- Carries the flux between a 250 A conductor, passing once through its middle, and a 50-turn secondary wound round it.
- Secondary: 5 A into 5 VA, winding resistance 0.06 Ω, 50 Hz. Class 0.5, security factor no more than 5.
- Datum: the conductor's axis and the coil's mid-plane. The insulating sleeve round the conductor reaches a radius of 19.3 mm; the case wall stands at 26.6 mm at its tightest; the end seats are at ±19.9 mm.
- Turns with all their insulation take 1.55 mm in the bore, 1.25 mm outside and 1.45 mm at each end. Each end also needs about 1 mm for padding.
- The conductor is threaded through, so the core need not open.
- No more than 170 g. 60,000 a year.

Class 0.5 leaves no room for an air gap, so the core is a closed ring, wound from grain-oriented strip with the grain along the flux, then welded and annealed.

The bore follows from the sleeve: 2 × (19.3 + 1.55) = 41.7 mm, made 42.2 mm for clearance. The outside could reach 50.7 mm; 50 mm leaves the coil 0.35 mm to the wall. A length of 35 mm leaves 0.95 mm for padding at each end.

That gives 3.9 × 35 mm, or about 130 mm² of steel between the coats. The winding must supply 1.0 V for the burden and 0.3 V for its own resistance, so the flux is 1.3 / (4.44 × 50 × 50 × 0.00013) = 0.90 T. Saturation near 1.9 T puts the security factor at about 2. The ring weighs about 144 g. Accuracy still has to be tested.

CAD program (build123d, mm):

```python
"""Core."""

from build123d import *

CORE_ID, CORE_OD, CORE_W = 42.2, 50, 35

with BuildPart() as core:  # wound strip without a gap
    Cylinder(CORE_OD / 2, CORE_W)
    Hole(CORE_ID / 2)

result = core.part
```
